Underbody of a 230 mm robot floor cleaner for dry, dusty rooms; 200,000 a year. Datum: body centre at floor level; x right, y forward, z up, mm.

- Shell: skirt bore 226.8, edge z13.5, inner ribs 7 wide from (±109.6,11.5); six 2.6 screws from below into faces at z44, radius 104.5, at 65, 115, 190, 240, 300, 350°.
- Board: underside z49, screws (±22,15.7), peg holes 1.9 across at (22,12.4) and (−25.3,15.7).
- Drive unit: underside z28, screws (25.5,75), (−25.3,66), (−25.3,40); its turret sweeps radius 18 about (0,75); motor 20 across to z9.5 at (0,42).
- Brush spindles (±68,65): journals 6 and 7, thrust face z48.2; brush hubs, radius 10 to z10, 4.5 to z15.8.
- Blower: underside z20.4, motor 24.4 across to z9.9 at (0,−61.5), screws (23.5,−35.5), (−28.5,−35.5), (24.5,−84.5), (−39,−83.5); jet 15.5×15 downward at (−23.25,−90).
- Rear wheels 24×9, 10.4 across the hubs, pins 3×30, at (±65,−55,12).
- Cell 18.6×67 along y at (82.5,−1.5,18.6), removable from below.
- Battery door: 21.5×77.5×1.6 about (82.5,3), underside z7; front tab 12 wide, reaching to y44.8 above z8.6; rear lug 7.9 wide, as thick as the door, reaching to y−45.5; screw from below through the lug at (82.5,−41.5).
- Leads: pairs of 1.3 wires, 1.1 for the charging socket, clipped to the floor; the cell's connector, 6.5×24×4, lies above it at (87.2,−1.5,31), and its lead's plug, 6.9×5.1, passes up to the board.
- Suction tube 49.6×10.1 at (0,−13.5).
- Load: 50 N push from above.

Nearly every unit of the robot stands on this part, so one ABS moulding with 1.6 mm walls holds all their positions. It is parted near the rim's top, at z 17.4, and the outer edge below is rounded by 6 mm.

The shell and board screws come from below, so their posts are hollow, and the heads sit 1.6 mm under the top faces. The turret turns in a well of about 19.8 mm radius at axle height, which clears its sweep by 1.8 mm. The well's rim also carries the drive unit.

Tall posts guide the brush spindles with 0.1 mm of play a side, over dishes that take the hubs. Each rear pin bears on two saddles and clicks past 0.3 mm nibs on springy fingers, so it needs no screw.

The blower's jet strikes a closed chamber floor. The air then turns aside to nine slots of 2.2 x 20 mm. Two cradle ribs locate the cell in its bay.

The model, in build123d:

```python
"""Base."""

from functools import cache
from math import atan2, cos, degrees, radians, sin, tan
from build123d import *

WALL = 1.6
THIN = 1.2
DRAFT = 1
CUT = Mode.SUBTRACT
SKIRT_Z = 13.5
GROOVE_Y = 11.5
GROOVE_W = 5
GROOVE_X = 110.5
BUTTON_Y = 15.7
INTAKE_Y = -13.5
INTAKE_W = 46
INTAKE_L = 6.5
INTAKE_WALL = 1.8
BELLY_Z, BASE_R, BASE_RIM_Z, BASE_PARTING_Z = 7, 112.6, 18, 17.4
DECK_Z = BELLY_Z + WALL
POST_CIRCLE, POST_ANGLES, POST_Z = 104.5, (65, 115, -10, 190, -60, -120), 44
GUSSET_ANGLES = (20, 40, 80, 100, 140, 160, -25, -42, -90, -138, -155)
BOSS_R = 2.8
PILOT_R = 1.05
CLEAR_R = 1.45
BAY_X, BAY_Y, BAY_W, BAY_L, BAY_TOP = 82.5, 3, 22, 78, 34  # bay of an 18650 cell, whose connector lies above it
LANE_X = 4.7
LANE_W = 4.2
LEAD_HOLE = (BAY_X - LANE_X, 27)
CELL_D, CELL_L, CELL_Y, CELL_Z, CRADLE_PITCH = 18.6, 67, -1.5, 18.6, 40
DOOR_SCREW_Y = BAY_Y - BAY_L / 2 - 5.5
DOOR_TAB_W = 12
REAR_X = 65
REAR_Y = -55
REAR_D = 24
REAR_W = 9
REAR_PIN_D = 3
REAR_PIN_L = 30
SADDLE_X, NIB_Z, NIB, NIB_L, FINGER_T, FINGER_H, FINGER_ROOM_W = 7.4, 10.9, 0.3, 2, 1.1, 3, 8
WIRE_D, CHARGE_WIRE_D, CLIP_PINCH, CLIP_H = 1.3, 1.1, 0.25, 3.6
CLIPS = {"fan": [(-42, 2, 180), (-40, -30, 180)], "drive": [(-22, 26, -90)], "charge": [(42, 52, 0), (38, 78, 0)]}  # x, y and heading on the deck
TURRET_Y, TURRET_WELL_R, COLLAR_Z = 75, 19.5, 4.5
PLATE_Z = 28
MOUNT_SCREWS = [(25.5, 0), (-25.3, -9), (-25.3, -35)]
BRUSH_X = 68
BRUSH_Y = 65
DISH_R, DISH_Z, SPINDLE_D, JOURNAL_D, SPINDLE_SEAT_Z = 17, 17, 6, 7, 48.2
FAN_Y = -61.5
CASING_Z = 20.4
BLOWER_SCREWS = [(23.5, 26), (-28.5, 26), (24.5, -23), (-39, -22)]
PLENUM_AT, PLENUM_W, PLENUM_L = (-7.7, -26.5), 49.5, 22
GRILLE_SLOTS, GRILLE_PITCH, GRILLE_W, GRILLE_L = 9, 3.6, 2.2, 20
BOARD_Z = 49
BOARD_SCREW_X = 22
PEG_D = 1.6
PEG_OFFSET = 3.3


def polar(radius, angle):
    return radius * cos(radians(angle)), radius * sin(radians(angle))


def heading(run):
    return degrees(atan2(run[1], run[0]))


def outline(*corners):
    """A polygon; a third number rounds that corner."""
    with BuildSketch() as sketch:
        with BuildLine():
            Polyline(*[c[:2] for c in corners], close=True)
        make_face()
        for x, y, radius in (c for c in corners if len(c) == 3):
            fillet(sketch.vertices().sort_by_distance((x, y, 0))[0], radius)
    return sketch.sketch


def pad(width, length, corner=0, at=(0, 0)):
    """A rectangle, with round corners if a radius is given."""
    with BuildSketch() as sketch:
        with Locations(at):
            RectangleRounded(width, length, corner) if corner else Rectangle(width, length)
    return sketch.sketch


def prism(sketch, z0, z1, mode=Mode.ADD, draft=DRAFT):
    """Extrudes the sketch from z0 to z1, narrowing toward z1."""
    solid = extrude(sketch, abs(z1 - z0), dir=(0, 0, 1), taper=draft, mode=Mode.PRIVATE)
    add(Pos(Z=z0) * (solid if z1 > z0 else solid.mirror(Plane.XY)), mode=mode)


def turned(*corners, mode=Mode.ADD):
    """Revolves a profile of (radius, z) corners about the z axis."""
    add(revolve(Plane.XZ * outline(*corners), Axis.Z, mode=Mode.PRIVATE), mode=mode)


def post(radius, z0, z1, mode=Mode.ADD, draft=DRAFT):
    """A round boss or hole from z0 to z1, narrowing toward z1."""
    turned((0, z0), (radius, z0), (radius - abs(z1 - z0) * tan(radians(draft)), z1), (0, z1), mode=mode)


def pilot(z0, z1):
    """The cored pilot of a tapping screw, which enters at z0."""
    way = 1 if z1 > z0 else -1
    turned((0, z0), (PILOT_R + 0.35, z0), (PILOT_R, z0 + 0.5 * way), (PILOT_R - 0.11, z1), (0, z1), mode=CUT)


def across(sketch, width, mode=Mode.ADD):
    """Extrudes a (y, z) profile evenly to both sides along x."""
    add(extrude(Plane.YZ * sketch, width / 2, both=True, mode=Mode.PRIVATE), mode=mode)


def lead_d(lead):
    return CHARGE_WIRE_D if lead == "charge" else WIRE_D


def wire_clip(wire):
    """Two ribs on the deck, along y, that pinch a pair of wires, one over the other."""
    for side in (1, -1):
        prism(pad(1.1, 4, at=(side * (wire - CLIP_PINCH + 1.1) / 2, 0)), DECK_Z, DECK_Z + CLIP_H, draft=0.6)


POSTS = [polar(POST_CIRCLE, a) for a in POST_ANGLES]
BRUSHES = [(BRUSH_X, BRUSH_Y), (-BRUSH_X, BRUSH_Y)]
REAR_WHEELS = [(REAR_X, REAR_Y), (-REAR_X, REAR_Y)]
BOARD_SCREWS = [(BOARD_SCREW_X, 0), (-BOARD_SCREW_X, 0)]
BOARD_PEGS = [(BOARD_SCREW_X, -PEG_OFFSET), (-BOARD_SCREW_X - PEG_OFFSET, 0)]  # unlike, so that the board fits one way only
BOARD_POSTS = [(x, BUTTON_Y + y) for x, y in BOARD_SCREWS]
GRILLE = [((k - (GRILLE_SLOTS - 1) / 2) * GRILLE_PITCH, FAN_Y + PLENUM_AT[1]) for k in range(GRILLE_SLOTS)]
AT_TURRET = Pos(0, TURRET_Y)
AT_FAN = Pos(0, FAN_Y)
AT_BUTTON = Pos(0, BUTTON_Y)
AT_BAY = Pos(BAY_X, BAY_Y)


def intake_plan(grow=0.0):
    """The suction tube's bore at its narrowest; grow adds the tube's wall and the gap round it."""
    with BuildSketch() as plan:
        with Locations((0, INTAKE_Y)):
            SlotOverall(INTAKE_W + 2 * grow, INTAKE_L + 2 * grow)
    return plan.sketch


def groove_plan(side, start, grow=0.0):
    return pad(20, GROOVE_W + 2 * grow, at=(side * (start - grow + 10), GROOVE_Y))


def wheel_arch(grow=0.0):
    """The room round a rear wheel."""
    r, z = REAR_D / 2 + 1.2 + grow, REAR_D / 2
    with BuildPart() as arch:
        with BuildSketch(Plane.YZ):
            with BuildLine():
                ThreePointArc((r, z + 0.5), (0, z + r), (-r, z + 0.5))
                Polyline((-r, z + 0.5), (-r - 0.2, BELLY_Z), (r + 0.2, BELLY_Z), (r, z + 0.5))
            make_face()
        extrude(amount=REAR_W, both=True)
        prism(pad(REAR_W + 2.2 + 2 * grow, 3 * r), BELLY_Z, z + r + 1, Mode.INTERSECT)
    return arch.part


def finger_room(side, grow=0.0):
    """The opening round the two fingers that hold one end of a rear wheel's pin; its far wall stops the pin."""
    end = REAR_PIN_L / 2 + 0.6
    return pad(end - SADDLE_X + 2 * grow, FINGER_ROOM_W + 2 * grow, at=(side * (end + SADDLE_X) / 2, 0))


def nib_windows():
    with BuildPart() as windows:
        for side in (1, -1):
            prism(finger_room(side, 4.2 * tan(radians(3))), NIB_Z + 4.2, NIB_Z, draft=3)
    return windows.part


def pin_fingers():
    """Four springy fingers beside a rear wheel's pin, each with a nib under it."""
    inner, tip, low = REAR_PIN_D / 2 + 0.15, REAR_PIN_L / 2 - 0.7, NIB_Z - FINGER_H / 2
    with BuildPart() as fingers:
        for side in (1, -1):
            for way in (1, -1):
                prism(pad(tip - SADDLE_X + 0.6, FINGER_T, at=(side * (tip + SADDLE_X - 0.6) / 2, way * (inner + FINGER_T / 2))), low, low + FINGER_H, draft=0)
                with Locations((side * (tip - NIB_L / 2), 0)):
                    across(outline((way * inner, low), (way * inner, NIB_Z), (way * (REAR_PIN_D / 2 - NIB), NIB_Z), (way * (REAR_PIN_D / 2 - NIB), NIB_Z - 0.4)), NIB_L)
    return fingers.part


def tab_slot():
    """The opening in the cell bay's front wall, for the door's tab."""
    with BuildPart() as slot:
        prism(pad(DOOR_TAB_W + 3.6, 8.6, at=(0, BAY_L / 2 + 1)), BAY_TOP + WALL + 0.5, DECK_Z, draft=3)
    return slot.part


def lead_hole(grow=0.0):
    """The cell lead's way through the bay's roof; it passes the plug."""
    return pad(8 + 2 * grow, 8 + 2 * grow, 1, LEAD_HOLE)


def rim_notches():
    """Room in the base's rim for the shell's inner ribs; they also clock the shell."""
    with BuildPart() as notches:
        for side in (1, -1):
            prism(groove_plan(side, GROOVE_X, WALL), BASE_RIM_Z, SKIRT_Z - 0.3, draft=3)
        post(BASE_R + 1, SKIRT_Z - 1, BASE_RIM_Z, Mode.INTERSECT, draft=-4)
    return notches.part


@cache
def make_base():
    pin_z = REAR_D / 2
    with BuildPart() as base:
        turned((0, BELLY_Z), (BASE_R - 0.2, BELLY_Z, 6), (BASE_R, BASE_PARTING_Z), (BASE_R - 0.5, BASE_RIM_Z), (BASE_R - WALL, BASE_RIM_Z), (BASE_R - 0.2 - WALL, DECK_Z, 6 - WALL), (0, DECK_Z))
        add(rim_notches(), mode=CUT)
        with Locations([Rot(Z=a - 90) for a in GUSSET_ANGLES]):
            across(outline((BASE_R - 8, DECK_Z - 0.5), (BASE_R - 3.4, DECK_Z - 0.5), (BASE_R - 0.9, SKIRT_Z - 1.5), (BASE_R - 0.9, SKIRT_Z + 0.5), (BASE_R - 2.5, SKIRT_Z + 0.5)), 1)
        # hollow posts under the shell's bosses; the middle two carry the board on pegs, and their screws clamp it to the shell
        for places, top in ((POSTS, POST_Z), (BOARD_POSTS, BOARD_Z)):
            with Locations(places):
                post(4.65, DECK_Z - 0.3, top, draft=0.7)
                post(3.15, BELLY_Z, top - WALL, CUT, draft=0.7)
                post(CLEAR_R, top - WALL, top, CUT)
        with Locations([AT_BUTTON * Pos(*at, BOARD_Z) for at in BOARD_PEGS]):
            turned((0, 0), (PEG_D / 2, 0), (PEG_D / 2, 1.1), (PEG_D / 2 - 0.3, 1.4), (0, 1.4))
        # turret well with its collar, and the gearbox's bosses
        with Locations(AT_TURRET):
            post(TURRET_WELL_R + 1.95, DECK_Z, PLATE_Z)
            post(TURRET_WELL_R + 1.95, BELLY_Z, COLLAR_Z)
            with Locations([Rot(Z=heading(at)) for at in MOUNT_SCREWS[:2]]):
                prism(pad(5, 2.4, at=(TURRET_WELL_R + 3, 0)), DECK_Z, PLATE_Z - 3, draft=0.7)
            post(TURRET_WELL_R + 0.4, COLLAR_Z, PLATE_Z, CUT)
            with Locations(MOUNT_SCREWS):
                post(BOSS_R + 0.1, DECK_Z, PLATE_Z, draft=0.7)
                pilot(PLATE_Z, PLATE_Z - 8)
                post(1.5, BELLY_Z, PLATE_Z - 8 - THIN, CUT)
        # brush dishes, and the posts in which the spindles run
        low, high, seat = SPINDLE_D / 2 + 0.1, JOURNAL_D / 2 + 0.1, SPINDLE_SEAT_Z - 0.05
        with BuildPart():
            with Locations(BRUSHES):
                turned((0, DECK_Z), (DISH_R + 0.5, DECK_Z), (13.8, 11.4), (13.6, DISH_Z + WALL, 1.5), (5.25, DISH_Z + WALL), (4.9, seat), (0, seat))
            post(BASE_R - 2.5, DECK_Z, seat, Mode.INTERSECT)  # the dishes end inside the rounded edge
        with Locations(BRUSHES):
            turned((0, BELLY_Z), (DISH_R, BELLY_Z), (12.2, 10.5), (12, DISH_Z), (low, DISH_Z), (low, DISH_Z + 3), (high, seat - 3), (high, seat - 0.3), (high + 0.3, seat), (0, seat), mode=CUT)
        prism(intake_plan(INTAKE_WALL + 0.3), BELLY_Z, DECK_Z, CUT, draft=0)
        # rear wheel pockets; each pin bears on two saddles, and clicks past two nibs at each end
        with Locations(REAR_WHEELS):
            add(wheel_arch(1.4))
            prism(pad(REAR_PIN_L + 4.2, FINGER_ROOM_W + 3, 1), DECK_Z, pin_z + 2.9)
            add(wheel_arch(), mode=CUT)
            prism(pad(2 * SADDLE_X + 1, REAR_PIN_D + 0.4), BELLY_Z, pin_z + REAR_PIN_D / 2, CUT)
            for side in (1, -1):
                prism(finger_room(side, (NIB_Z - BELLY_Z) * tan(radians(DRAFT))), BELLY_Z, NIB_Z, CUT)
            add(nib_windows(), mode=CUT)
            add(pin_fingers())
        for lead, clips in CLIPS.items():
            with Locations([Pos(x, y) * Rot(Z=turn) for x, y, turn in clips]):
                wire_clip(lead_d(lead))
        # cell bay, with two cradles, two lanes for the leads, and end stops
        with Locations(AT_BAY):
            prism(pad(BAY_W + 2 * WALL, BAY_L + 2 * WALL, 1.5 + WALL), DECK_Z, BAY_TOP + WALL)
            prism(pad(BAY_W, BAY_L, 1.5), BELLY_Z, BAY_TOP, CUT)
            add(tab_slot(), mode=CUT)
        with BuildPart():
            for way in (1, -1):
                prism(pad(BAY_W + 1.5, 1.4, at=(BAY_X, CELL_Y + way * CRADLE_PITCH / 2)), BAY_TOP + 0.5, DECK_Z, draft=0.6)
            r = CELL_D / 2 + 0.1
            with BuildSketch(Plane.XZ.offset(-CELL_Y)):
                with Locations((BAY_X, CELL_Z)):
                    Circle(r)
                add(outline((BAY_X - r, CELL_Z), (BAY_X - r - 0.2, BELLY_Z), (BAY_X + r + 0.2, BELLY_Z), (BAY_X + r, CELL_Z)))
            extrude(amount=CELL_L / 2, both=True, mode=CUT)
            for side in (1, -1):
                prism(pad(LANE_W + 0.4, CELL_L, at=(BAY_X + side * LANE_X, CELL_Y)), CELL_Z, BAY_TOP + 1, CUT)
        for side in (1, -1):
            prism(pad(5.2, 1.5, at=(BAY_X + side * (BAY_W / 2 - 1.9), CELL_Y + CELL_L / 2 + 1.1)), BAY_TOP + 0.5, CELL_Z - 3, draft=0.6)
        prism(lead_hole(), BAY_TOP, BAY_TOP + WALL, CUT)
        prism(pad(11.6, 10.6, 1, (BAY_X, DOOR_SCREW_Y - 0.4)), DECK_Z, DECK_Z + WALL, draft=0)
        with Locations((BAY_X, DOOR_SCREW_Y)):
            post(BOSS_R, DECK_Z, DECK_Z + 9)
            prism(pad(8.4, 14, 4, (0, 2.8)), BELLY_Z, DECK_Z, CUT, draft=0)
            pilot(DECK_Z, DECK_Z + 7.6)
        # the blower's bosses, and the exhaust chamber: the jet breaks on its closed floor, and leaves slowly by the grille, over floor that is already clean
        with Locations(AT_FAN):
            with Locations(BLOWER_SCREWS):
                post(BOSS_R, DECK_Z, CASING_Z)
                pilot(CASING_Z, DECK_Z)
            prism(plenum_plan(WALL), DECK_Z, CASING_Z)
            prism(plenum_plan(), CASING_Z, DECK_Z, CUT)
        with Locations(GRILLE):
            prism(pad(GRILLE_W, GRILLE_L, 1), BELLY_Z, DECK_Z, CUT)
    return base.part


def plenum_plan(grow=0.0):
    return pad(PLENUM_W + 2 * grow, PLENUM_L + 2 * grow, 2.4 + grow, PLENUM_AT)


result = make_base()
```
